- Fixed upright of a vertical lift that carries a camera boom inside a robot's base.
- x = 0 on the centre line, y to the rear, z from the ground.
- Stands on the frame floor at z = 103, under a roof sheet at z = 795.
- Rear: two guide rails, 15 wide and 580 long, centred on x = ±60, z = 500, mounting face y = 147; M4 every 60.
- Front: ball screw on x = 0, y = 117. Its supports need a face at y = 142, centred on z = 167.5 and 690, with M6 at x = ±23, z = 161, 174 and 690.
- A 30 mm wide arm joins nut and carriage, sweeping z 211 to 649.
- Side brackets: M8 at y = 119, z = 150, 280 and 768, against faces at x = ±75. Cross beam behind: M6 at x = ±50, z = 121. Brake bracket in front: M4 at x = ±14, z = 760. Two proximity switches in front: M3 at x = 36, z = 204, 222, 638 and 656.
- Load: 170 N on the boom's extended tip, 697 mm to the side: 118 Nm.
- 10 a year.

Rails behind and screw in front, with an arm passing between them, suggest a channel with a slot in its web. A stock 150 × 50 × 6 section in 6063-T6 gives side faces at x = ±75 and shelters the screw between its legs. It is sawn to 689 mm, 3 mm short of the roof.

The slot is 36 wide, from z = 208 to 652: 3 mm clear of the arm at its sides and ends, and 1.3 mm at its corners, where the slot has a radius of 7. It parts the column into two sides over 444 mm, so I don't count them as one section. At the M8 holes each side alone has about 4,600 mm³, and half of the 118 Nm on each gives 13 MPa. Stiffness is no worry.

Accuracy is. An extruded wall isn't true enough to set rails against a screw, so I mill 0.5 mm off the web under both rails, and 0.5 mm off the front under the screw's supports. The distance between the faces then comes from the machine. The rail cut also leaves shoulders at x = ±52.5, but they are only 0.5 mm high, about as much as the chamfer on a rail's lower edge, and can't align the rails. One rail must be set straight with a dial gauge, and the other parallel to it, before their screws are tightened. All other holes are drilled or tapped straight into the web and legs.

The part in CadQuery (millimetres):

```python
"""Lift column."""

import cadquery as cq

PLATE = 3
FLOOR_Z = 100
FLOOR_TOP = FLOOR_Z + PLATE
PROFILE = 30
LIFT, OVERRUN = 400, 4  # stroke, and the way on to each buffer
COLUMN_Y, COLUMN_SECTION, COLUMN_TOP, SEAT = 147.5, (150, 50, 6), 792, 0.5
WEB_Y = COLUMN_Y - COLUMN_SECTION[2]
RAIL_X = 60
RAIL_Z = 500
RAIL_PITCH = 60
SCREW_Z = 180
SCREW_L = 500
NUT_Z, NUT_BRACKET_H, NUT_SLOT = 215, 30, (36, 208, 652)
LIMIT_X, LIMIT_PITCH = 36, 18
LIMIT_Z = (NUT_Z - OVERRUN / 2, NUT_Z + NUT_BRACKET_H + LIFT + OVERRUN / 2)
SUPPORT_L, SUPPORT_ROWS = (25, 20), ((-6.5, 6.5), (0,))  # BK12 below, BF12 above
SUPPORT_SEAT = (42, 3, 10)  # half width, length beyond each end of a support, corner radius
BRAKE_Z = (706, 738)
SIDES = (1, -1)


def pairs(points):
    return [*points, *[(-x, z) for x, z in points]]


CLEAR = {3: 3.4, 4: 4.5, 5: 5.5, 6: 6.6, 8: 9}

# Screws through the web, as (x, z)
CROSS_SLOT_SCREWS = pairs([(50, FLOOR_TOP + 3 + PROFILE / 2)])
RAIL_HOLES = [RAIL_PITCH * (k - 4.5) for k in range(10)]
RAIL_SCREWS = pairs([(RAIL_X, RAIL_Z + z) for z in RAIL_HOLES])
SUPPORT_Z = SCREW_Z - SUPPORT_L[0] / 2, SCREW_Z + SCREW_L + SUPPORT_L[1] / 2
SUPPORT_SCREWS = pairs([(23, z + row) for z, rows in zip(SUPPORT_Z, SUPPORT_ROWS) for row in rows])
BRAKE_ANGLE_SCREWS = pairs([(14, BRAKE_Z[1] + 22)])
LIMIT_SCREWS = [(LIMIT_X, z + s * LIMIT_PITCH / 2) for z in LIMIT_Z for s in SIDES]

# Screws through both flanges, as (y, z)
GUSSET_SCREWS = [(119, z) for z in (150, 280)]
ANGLE_SCREWS = [(119, 768)]


def support_seat(z, length):
    """Milled, like the rails' seats, so that the screw's distance from the rails doesn't depend on the channel's wall."""
    x, more, radius = SUPPORT_SEAT
    return (
        cq.Workplane("XZ", origin=(0, WEB_Y, z))
        .rect(2 * x, length + 2 * more)
        .extrude(-SEAT)
        .edges("|Y")
        .fillet(radius)
    )


w, h, t = COLUMN_SECTION
half = [
    (RAIL_X - 7.5, COLUMN_Y),  # the rails' seats and shoulders
    (RAIL_X - 7.5, COLUMN_Y - SEAT),
    (w / 2, COLUMN_Y - SEAT),
    (w / 2, COLUMN_Y - h),
    (w / 2 - t, COLUMN_Y - h),
    (w / 2 - t, WEB_Y),
]
column = (
    cq.Workplane("XY", origin=(0, 0, FLOOR_TOP))
    .polyline(half + [(-x, y) for x, y in reversed(half)])
    .close()
    .extrude(COLUMN_TOP - FLOOR_TOP)
)

for z, length in zip(SUPPORT_Z, SUPPORT_L):
    column = column.cut(support_seat(z, length))

nut_slot = (
    cq.Workplane("XZ", origin=(0, 130, (NUT_SLOT[1] + NUT_SLOT[2]) / 2))
    .rect(NUT_SLOT[0], NUT_SLOT[2] - NUT_SLOT[1])
    .extrude(-30)
    .edges("|Y")
    .fillet(7)
)
column = column.cut(nut_slot)

for screws, d in (
    (RAIL_SCREWS + BRAKE_ANGLE_SCREWS, 4),
    (LIMIT_SCREWS, 3),
    (SUPPORT_SCREWS, 6),
    (CROSS_SLOT_SCREWS, CLEAR[6]),
):
    column = column.cut(cq.Workplane("XZ").pushPoints(screws).circle(d / 2).extrude(-200))

column = column.cut(
    cq.Workplane("YZ").pushPoints(GUSSET_SCREWS + ANGLE_SCREWS).circle(CLEAR[8] / 2).extrude(w, both=True)
)

result = column
```
